The arms of a spraying drone fold down on a plain pivot that also has to brake them as they fall. Two bearings per pivot, one from each side, line the moving knuckle.

- Bolt: 6 mm hardened shoulder.
- Knuckle: aluminium, 32 mm wide, with a 9 mm hole right through.
- The knuckle sits between two fixed ears of anodised aluminium, 37 mm apart. The bolt's nut springs the ears inward to set the drag, and 0.04 mm of total play must be left before it is tightened.
- Load: up to 1.6 kN across the pivot in flight, shared by the two. It turns only on the ground, through 100 degrees, a few times a day.
- Dust, water and farm chemicals; no regular greasing.
- 1,200 a year.

The piece is both a bearing and a brake face, so it needs a sleeve that runs on the hard steel bolt and a flange that rubs on the anodised ears, both with little care. Phosphor bronze suits the bolt and, at so few turns a day, will serve on the ears if they are looked at each season. The shape is round throughout, so it is turned complete from bar.

The flange is 2.48 mm thick: two of them and the 32 mm knuckle fill 36.96 of the 37 mm gap. Tightening the nut closes the last 0.04 mm and presses the ears on the flanges. The flange is 13 mm across, with a 0.8 mm chamfer. That leaves a flat ring of 73 mm2 to brake on, at a mean radius of 4.5 mm. With a friction of about 0.2, a drag of 4 N m takes 4000 / (2 x 0.2 x 4.5) = 2.2 kN from the nut, or 30 MPa on each ring. Bronze bears that, but grit can rub through the ears' anodising, and wet bronze then corrodes the bare aluminium. So each season the ears are checked for wear and pitting, and the nut is reset if the drag has dropped.

The sleeve is 10 mm long and 9.03 mm across, a press fit in the 9 mm hole, with a tapered nose to start it. The bore is 6.05 mm. Half the load, 800 N, on 6 x 12.5 mm is 11 MPa, which is light for bronze that moves so seldom.

The part in CadQuery (millimetres):

```python
"""Pivot bush."""

import cadquery as cq

LEAD_IN = 0.8
EAR_GAP = 37
KNUCKLE_W = 32
PIVOT_D, BUSH_D, BUSH_L, BUSH_FLANGE, EAR_PLAY = 6, 9, 10, 13, 0.04
BUSH_LIP = (EAR_GAP - KNUCKLE_W - EAR_PLAY) / 2                        # the pivot nut springs the ears in by this play, and is set for 4 N m of drag, which brakes a falling arm

BUSH_BORE = PIVOT_D + 0.05
BUSH_PROFILE = [(BUSH_D / 2 - 0.3, -BUSH_L), (BUSH_D / 2 + 0.015, -BUSH_L + 0.6), (BUSH_D / 2 + 0.015, 0), (BUSH_FLANGE / 2, 0), (BUSH_FLANGE / 2, BUSH_LIP - LEAD_IN), (BUSH_FLANGE / 2 - LEAD_IN, BUSH_LIP)]

bush = (
    cq.Workplane("XZ")
    .polyline([(BUSH_BORE / 2, -BUSH_L), *BUSH_PROFILE, (BUSH_BORE / 2, BUSH_LIP)])
    .close()
    .revolve(360, (0, 0, 0), (0, 1, 0))
)

result = bush
```
